- A spraying drone stands on two of these, one on each side.
- Two legs meet it 95 mm ahead of and behind its middle. The joints there clamp a 20 mm round and put an M4 bolt across it, 20 degrees off level.
- It must support the aircraft over a length of at least 540 mm, so that it doesn't tip on soft or sloping ground.
- Push-on cushions with a 19.5 mm bore cover both end parts.
- Hard landing: 430 N upward on the very end.
- Wet soil, stones and crop chemicals. Operators replace bent ones themselves.
- 400 a year.

The piece most likely to be bent should be cheap to replace, so it is a straight length of drawn tube with two cross-drilled holes and nothing else.

I make it 600 mm long. That covers the 540 mm asked for, while each extra millimetre would lengthen the lever in a landing. The end is 205 mm from the leg's bolt, so 430 N makes 88 N m. A 20 × 1 tube has a section modulus of 270 mm³, and the stress is 326 MPa. 6061-T6 yields at about 275 MPa and would stay bent. 7075-T6 yields at about 500 MPa, so I choose that.

The 4.5 mm holes lie 205 mm from each end. They run 20 degrees off level, still near the neutral axis, where they cost little strength. The tube is anodised against soil and spray.

CAD program (FreeCAD, mm):

```python
"""Skid."""

import FreeCAD as App
import Part
from FreeCAD import Vector

CLEAR = {3: 3.4, 4: 4.5, 5: 5.5, 6: 6.6}
TUBE_D = 20
TUBE_WALL = 1
SKID_L = 600
LEG_Y = 95


def tube(d, wall, length, holes=()):
    """From z = 0 up; bolt holes go right through along x."""
    pipe = Part.makeCylinder(d / 2, length).cut(Part.makeCylinder(d / 2 - wall, length))
    for z in holes:
        pipe = pipe.cut(Part.makeCylinder(CLEAR[4] / 2, 2 * d, Vector(-d, 0, z), Vector(1, 0, 0)))
    return pipe


result = tube(TUBE_D, TUBE_WALL, SKID_L, [SKID_L / 2 - LEG_Y, SKID_L / 2 + LEG_Y])
Part.show(result)
```
